A rotary oil coupling stands upright in a grapple's head. Its rotor hangs in a ball bearing at the top of a fixed housing. The part wanted closes that housing.

Datum: the housing's top face, on the rotor's axis.

- The housing is 140 mm across. Four M12 screws on a 114 mm circle, at 45° to the main axes, pass down through it into the head.
- The bearing's outer ring, 80 mm outside and 65 mm inside, ends flush with the datum and must be kept from rising.
- The rotor's end, 50 mm across, turns and stands 7 mm above the datum. A retaining ring on it sweeps 61 mm.
- Oil pressure does not reach this space. Loads are small: hose forces on the rotor.
- Keep out water and dust.
- 150 a year.

It must hold a still ring while clearing everything that turns inside it. Both faces are round, so it is turned from C45 bar and zinc-plated against damp.

The underside has a recess of 72 mm, 10 mm deep. The land outside it covers the bearing's outer ring from 72 to 80 mm and holds it down. Inside, the retaining ring has more than 5 mm all round, and the rotor's end 3 mm above it.

The disc is 140 mm across, like the housing, and 18 mm thick, which leaves 8 mm over the recess. Four holes of 13.5 mm let the housing's own long screws clamp the cover too, so it needs no screws of its own. The top rim has a 2 mm chamfer.

Two flat turned faces alone stop dust, but water can creep between them to the bearing. So before the cover goes on, the housing's top face gets a thin closed bead of liquid sealant, about 90 mm across, between the bearing at 80 mm and the screw holes, which begin at 100 mm. The screws are tightened while it is wet, so that it is pressed out flat and the land still meets the bearing's ring. A gasket would lift the land off it.

The part in CadQuery (millimetres):

```python
"""Swivel cover."""

import math
import cadquery as cq

HOUSING_D = 140
HOUSING_PCD = 114
HOUSING_BOLT = (12, 160)
COVER_T, COVER_RECESS = 18, (72, 10)
CLEARANCE = {10: 11, 12: 13.5, 16: 17.5, 20: 22}  # ISO 273


def polar(r, angle, at=(0, 0)):
    return (at[0] + r * math.cos(math.radians(angle)), at[1] + r * math.sin(math.radians(angle)))


HOUSING_HOLES = [polar(HOUSING_PCD / 2, 45 + 90 * k) for k in range(4)]

cover = (
    cq.Workplane("XY")
    .circle(HOUSING_D / 2)
    .extrude(COVER_T)  # fitted on a closed bead of liquid sealant, about 90 across
    .faces(">Z")
    .edges()
    .chamfer(2)
    .cut(cq.Workplane("XY").circle(COVER_RECESS[0] / 2).extrude(COVER_RECESS[1]))
    .cut(
        cq.Workplane("XY")
        .pushPoints(HOUSING_HOLES)
        .circle(CLEARANCE[HOUSING_BOLT[0]] / 2)
        .extrude(COVER_T)
    )
)

result = cover
```
